Folded for the road, each arm tube of a spray drone has to be held by the neighbouring arm's elbow. The part that holds it swings out for transport and stows beside its own arm in flight.

- Datum: its upright pin, an M4 screw with locknut, at the tube's mid-height.
- The elbow's eye for this pin is 27.8 mm high about that level.
- The parked tube is 40 mm in diameter and level. Its axis passes 64 mm from the pin.
- It swings 142° between two flat stops on the elbow, each 6 mm from the pin's axis.
- Stowed, it points toward the hub; screw heads on the arm stand 16 mm beside its centre line.
- The tube goes in and out by hand, daily, and must stay put on farm tracks.
- It must not swing by itself in flight.
- 18,000 a year.

Gripping a tube by hand force calls for springy jaws, and the swing calls for a stiff fork. Glass-filled nylon does both in one moulding.

Each jaw is 4.6 mm thick and curves round the tube with 0.1 mm of play. The mouth is 37 mm, so the jaws open 1.5 mm each as the 40 mm tube passes. Each bends over the 24 mm of arc beyond the stem, which with a rigid root gives 1.5 × 4.6 × 1.5 / 24² = 1.8 % strain. The root gives too, so I estimate 1 % at best. Glass-filled nylon that flexes daily should stay under about 1.2 %, so this is a weak spot, to be tested over many cycles. If the jaws tire, a 38.4 mm mouth brings even the rigid-root figure down to 1.2 %: each jaw then opens 0.8 mm, over an arc that the wider mouth shortens to 21.6 mm, and 1.5 × 4.6 × 0.8 / 21.6² = 1.2 %. The price is a lighter grip, to be tried on farm tracks. Flared tips guide the tube in.

The part is 12 mm thick, so its flat sides meet both stops 6 mm from the pin. The fork's gap is 28 mm over the 27.8 mm eye. The screw's head and a pocketed nut squeeze the fork on the eye, and that friction holds the swing.

The mould parts through the middle of the thickness. Cells from both sides leave a 2.6 mm web between ribs, which avoids a thick, slow-cooling stem. A sliding pin from above and one from below form the screw's way.

The model, in build123d:

```python
"""Parking clip."""

import functools
import math
from build123d import *

TUBE_D = 40
CLIP_REACH, CLIP_T, CLIP_HALF, CLIP_FORK = 64, 12, 22.4, 14
CLIP_WAIST, CLIP_JAW, CLIP_MOUTH, CLIP_TIP, CLIP_WEB = 13, 4.6, 18.5, 78, 2.6
CLIP_PIN_HOLE, CLIP_HEAD_SEAT, CLIP_NUT_SEAT = 4.2, 17.6, 16.4


def turned(point, angle):
    a = math.radians(angle)
    return (point[0] * math.cos(a) - point[1] * math.sin(a), point[0] * math.sin(a) + point[1] * math.cos(a))


def rod(start, way, d, length):
    return Solid.make_cylinder(d / 2, length, Plane(start, z_dir=way))


def clip_outline():
    """The clip's side: a waisted stem and two jaws with flared tips."""
    inner, outer, centre = TUBE_D / 2 + 0.1, TUBE_D / 2 + 0.1 + CLIP_JAW, Vector(-CLIP_REACH, 0)
    lip = 180 - math.degrees(math.asin(CLIP_MOUTH / inner))
    at = lambda r, angle: centre + Vector(turned((r, 0), angle))
    with BuildSketch(Plane.XZ) as side:
        with BuildLine():
            Polyline(at(inner, 0), (0, 0), (0, CLIP_HALF), (-6, CLIP_HALF))
            Spline((-6, CLIP_HALF), (-29, CLIP_WAIST), at(outer, 52), tangents=[(-1, -0.6), turned((0, 1), 52)])
            ThreePointArc(at(outer, 52), at(outer, 80), at(outer, lip - 4))
            Polyline(at(outer, lip - 4), (-CLIP_TIP + 0.8, CLIP_MOUTH + 5), (-CLIP_TIP, CLIP_MOUTH + 2), at(inner, lip))
            ThreePointArc(at(inner, lip), at(inner, 50), at(inner, 0))
        make_face()
        mirror(about=Plane.XZ)
    return side.sketch


def clip_pockets():
    """A grid of cells in each side of the stem."""
    with BuildSketch(Plane.XZ.offset(CLIP_T / 2)) as cells:
        for x, width, half in ((-11.8, 6.8, 14.4), (-19.5, 5.4, 12), (-26.5, 5.4, 11), (-33.5, 5.4, 11), (-39.3, 3, 11.8)):
            with Locations((x, 0)), GridLocations(0, (2 * half + 1.6) / 4, 1, 4):
                Rectangle(width, (2 * half + 1.6) / 4 - 1.6)
        eye = [(-5.6, 15.9), (-5.6, 20.8), (-11.5, 17.2), (-11.5, 15.9)]
        jaw = [(-42.3, 8), (-42.3, 13.2), (-48, 17.2), (-49.4, 16.2), (-46.3, 12.8), (-43.8, 8)]
        for cell in (eye, jaw):
            Polygon(*cell, align=None)
            Polygon(*((x, -z) for x, z in reversed(cell)), align=None)
    with BuildPart() as pockets:
        extrude(cells.sketch, amount=(CLIP_WEB - CLIP_T) / 2, taper=1)
        mirror(about=Plane.XZ)
    return pockets.solids()


def clip_screw_way(side):
    """Through the upper (1) eye, with a seat for the head, or the lower (-1), with a pocket for the nut."""
    seat = CLIP_HEAD_SEAT if side > 0 else CLIP_NUT_SEAT
    with BuildPart() as way:
        add(rod((0, 0, side * CLIP_FORK), (0, 0, side), CLIP_PIN_HOLE, CLIP_HALF - CLIP_FORK))
        with BuildSketch(Plane((0, 0, side * seat), x_dir=(0, 1, 0), z_dir=(0, 0, side))):
            Circle(3.7) if side > 0 else RegularPolygon(3.55, 6, major_radius=False)
        extrude(amount=CLIP_HALF - seat, taper=-1)
    return way.part


@functools.cache
def make_parking_clip():
    outline = clip_outline()
    with BuildPart() as clip:
        extrude(outline, amount=CLIP_T / 2, both=True)
        Cylinder(CLIP_T / 2, 2 * CLIP_HALF)
        Box(CLIP_T + 1, CLIP_T + 1, 2 * CLIP_FORK, mode=Mode.SUBTRACT)
        add([*clip_pockets(), clip_screw_way(1), clip_screw_way(-1)], mode=Mode.SUBTRACT)
    return clip.part


result = make_parking_clip()
```
